- Turns a screw's rotation into the stroke of a bed actuator; 20,000 a year.
- Screw: Tr16×4, polished steel, greased, up to 105 rpm.
- Guide: aluminium tube, 30 mm bore, with a side channel 10.4 mm high. The channel must stop the nut turning: 7.4 N m.
- Push tube: 25 mm outside, M23×1.5 inside for 24 mm. Its end sits 16 mm ahead of the nut's rear face (datum).
- Hard stops meet the rear face and a front face 38 mm ahead of it.
- End switches in the channel: plunger tips 15.7 mm from the axis, tripping after 0.8 mm of travel; cases at 18.9 mm. The nut's rear end reaches one of them, its front end the other.
- Loads: 6000 N push, 4000 N pull.

One moulding can be nut, slider, anti-turn key and switch cam if it slides well on steel and aluminium. Acetal does. The Tr thread is moulded on a steel core that is screwed out; only the spigot is turned and threaded afterwards.

Between its two mouth cones, 33 mm of thread remain. Full push gives 6000/(8.25 × π × 14 × 2) = 8 MPa on the flanks.

The body is 29.7 mm round in the 30 mm bore. A 10.2 mm wide lug runs in the channel and reaches 18 mm from the axis. It can press a plunger by 2.3 mm at most and clears the switch case by 0.9. Ramps 5 mm long at both ends start at 15 mm, below the plunger's tip.

The M23 thread starts ahead of a rounded relief with a 21 mm neck. Even if all the pull crossed it, 4000/132 mm² is 30 MPa.

Pockets with ten ribs thin the body, so that it cools evenly.

CAD program (build123d, mm):

```python
"""Drive nut."""

from math import radians, tan
from build123d import *

def lean(length, angle):
    return length * tan(radians(angle))


OVERRUN = 2  # to the hard stops; a switch that trips as late as its tolerances allow stops the rod 0.6 short of them
FINE_DRAFT = 0.6
TUBE_BORE = 30  # the guide tube's round bore
LEAD, SCREW_D, SCREW_ROOT, NUT_BORE, NUT_ROOT, FLANK, FLANK_PLAY = 4, 16, 11.5, 12, 16.5, 15, 0.2
NUT_LENGTH = 38
NUT_BODY = 16
NUT_D = TUBE_BORE - 0.3
NUT_MOUTH = 17
NUT_THREAD = 23
NUT_NECK = 21
NUT_NECK_R = 0.8
NUT_RELIEF = 3.6
LUG_REACH, LUG_WIDTH, RAMP_LENGTH, RAMP_RISE, RAMP_WIDTH = 18, 10.2, 5, 3, 4.4
NUT_PARTING, NUT_RIBS, NUT_WALL, NUT_FLOOR = NUT_BODY - RAMP_LENGTH, 10, 2, 3.5
SCREW_PHASE = 0.4  # the screw's groove crosses +X this far ahead of the rear hard stop
NUT_PHASE = SCREW_PHASE - OVERRUN + LEAD / 2


def half_section(*points):
    """A profile of (radius, height) points, to revolve about Z."""
    with BuildSketch(Plane.XZ) as profile:
        with BuildLine():
            Polyline(*points, close=True)
        make_face()
    return profile.sketch


def level(z):
    return Plane.XY.offset(z)


def keyhole(plane, r, height, reach, corner, throat):
    """A round with a flat-sided channel toward -Y."""
    with BuildSketch(plane) as outline:
        Circle(r)
        Rectangle(reach, height, align=(Align.MAX, Align.CENTER))
        fillet(outline.vertices().group_by(Axis.X)[1], throat)
        fillet(outline.vertices().group_by(Axis.X)[0], corner)
    return outline.sketch


def station(z):
    """A section plane of the pieces that lie along the rod, with the channel toward -Y."""
    return Plane((0, 0, z), x_dir=(0, 1, 0), z_dir=(0, 0, 1))


def drafted(outline, plane, length, angle):
    """The outline extruded from its plane, narrowing by the draft angle."""
    solids = []
    for face in outline.faces():
        with BuildPart() as prism:
            extrude(face, abs(length), dir=plane.z_dir * length)
            sides = [f for f in prism.faces() if abs(f.normal_at().dot(plane.z_dir)) < 0.5]
            draft(sides, Plane(plane.origin, z_dir=plane.z_dir * length), angle)
        solids.append(prism.part)
    return solids


def thread_turn(lead, root_r, open_r, root_width, flank):
    """One right-handed turn of a trapezoidal groove, starting on +X."""
    mouth = root_width / 2 + lean(abs(open_r - root_r), flank)
    with BuildPart() as groove:
        with BuildLine() as path:
            Helix(lead, lead, root_r)
        section = half_section((root_r, -root_width / 2), (open_r, -mouth), (open_r, mouth), (root_r, root_width / 2))
        sweep(section, path.line, is_frenet=True)
    return groove.part


SCREW_GROOVE = LEAD / 2 - lean(SCREW_D - LEAD / 2 - SCREW_ROOT, FLANK)
NUT_GROOVE = SCREW_GROOVE + FLANK_PLAY


def nut_blank():
    parting = station(NUT_PARTING)
    with BuildPart() as nut:
        outline = keyhole(parting, NUT_D / 2, LUG_WIDTH, LUG_REACH, 0.6, 0.4)
        add(drafted(outline, parting, -NUT_PARTING, FINE_DRAFT))
        add(drafted(outline, parting, RAMP_LENGTH, FINE_DRAFT))
        for end, way in ((0, 1), (NUT_BODY, -1)):  # ramps that press the switches, between the lug's two cheeks
            with BuildSketch(Plane.YZ) as ramp:
                Polygon((RAMP_RISE - LUG_REACH, end), (-LUG_REACH, end), (-LUG_REACH, end + way * RAMP_LENGTH), align=None)
            extrude(ramp.sketch, RAMP_WIDTH / 2, both=True, mode=Mode.SUBTRACT)
        with BuildSketch(level(NUT_BODY)) as spigot:
            Circle(NUT_THREAD / 2 + 0.4)
        add(drafted(spigot.sketch, level(NUT_BODY), NUT_LENGTH - NUT_BODY, FINE_DRAFT))
        with BuildSketch() as pockets:
            Circle(NUT_D / 2 - NUT_WALL)
            Circle(NUT_NECK / 2, mode=Mode.SUBTRACT)
            with PolarLocations(NUT_THREAD / 2, NUT_RIBS, start_angle=90):
                Rectangle(10, 1.8, mode=Mode.SUBTRACT)
        add(drafted(pockets.sketch, Plane.XY, NUT_BODY - NUT_FLOOR, FINE_DRAFT), mode=Mode.SUBTRACT)
    return nut.part


def nut_core():
    """What the Tr thread is moulded round: a pin with a cone for each of the nut's mouths, and the turns on it."""
    bore, mouth, end = NUT_BORE / 2, NUT_MOUTH / 2, NUT_LENGTH
    with BuildPart() as pin:
        revolve(half_section((0, 0), (mouth, 0), (bore, mouth - bore), (bore, end - mouth + bore), (mouth, end), (0, end)), Axis.Z)
    turn = thread_turn(LEAD, NUT_ROOT / 2, bore - 0.3, NUT_GROOVE, FLANK)
    return [pin.part, *(Pos(0, 0, NUT_PHASE + k * LEAD) * turn for k in range(-1, NUT_LENGTH // LEAD + 1))]


r, neck = NUT_THREAD / 2, NUT_NECK / 2
with BuildPart() as nut:
    add(nut_blank())
    with BuildSketch(Plane.XZ) as turned:  # the thread's crest and its rounded relief
        Polygon((neck, NUT_BODY), (r + 1, NUT_BODY), (r + 1, NUT_LENGTH), (neck, NUT_LENGTH), (r, NUT_LENGTH - 1),
                (r, NUT_BODY + NUT_RELIEF), (neck, NUT_BODY + NUT_RELIEF / 2), align=None)
        fillet(turned.vertices().group_by(Axis.X)[0].sort_by(Axis.Y)[:2], NUT_NECK_R)
    revolve(turned.sketch, Axis.Z, mode=Mode.SUBTRACT)
    for piece in nut_core():
        add(piece, mode=Mode.SUBTRACT, clean=False)

result = nut.part
```
